Please design the weighing pan of a 4.6 kg laboratory balance. Trays with a flat base 160 mm square must stand on it. It lifts off without tools, is washed in water or 70% ethanol, and keeps a 50 ml spill away from the openings beneath.

Heights are from the tops of the four rubber seats that carry it, which are 8 mm across at x, y = ±82.5. Round each seat's centre the carrier below has a sloping tip to locate the pan: 5.3 mm radius at z = -3.1, widening at 20° to 9.7 mm at z = -15.1. Allow 0.5 mm of play there. A housing rim, 191 mm square inside with 13 mm corners, rises to z = -6.1 from a deck at z = -17.6. The pan must never touch either.

It carries 45.1 N anywhere, and 200 N from a leaning hand, when steel screw ends at x = ±58, y = ±54, z = -1.1 back it up. Charge must drain through the seats. 3,000 a year.

A pan that is washed daily should have no seams or pockets. I draw it in one stroke from a laser-cut blank of 304 stainless steel, 0.91 mm thick, then trim it and give it a satin polish. The steel stands water and ethanol, and conducts charge to the seats.

It is 185 mm square, which leaves 3 mm to the rim all round. The top edge has a 4 mm radius, so 177 mm stays flat for the 160 mm tray. Inside, that radius is 3.1 mm, over three times the thickness, which the sheet can be drawn round without tearing.

The sides turn down to 13 mm overall. They stiffen the edge of a thin sheet, and end 6 mm below the rim's top, so a spill runs off inside the rim and not over the housing. They still clear the deck by 5.5 mm.

The corners have 10 mm radius outside and 9.1 mm inside, centred over the seats. At the pan's lower edge the carrier's tips measure 8.6 mm, which gives the 0.5 mm of play.

CAD program (CadQuery, mm):

```python
"""Pan, as it stands in use. z = 0 is its lower edge, 12.1 mm below the tops of the seats."""

import cadquery as cq

PAN = 185
PAN_R = 10
PAN_H = 13
PAN_T = 0.91
PAN_EDGE = 4


result = (
    cq.Workplane("XY")
    .box(PAN, PAN, PAN_H, centered=(True, True, False))
    .edges("|Z")
    .fillet(PAN_R)
    .faces(">Z")
    .edges()
    .fillet(PAN_EDGE)
    .faces("<Z")
    .shell(-PAN_T)
)
```
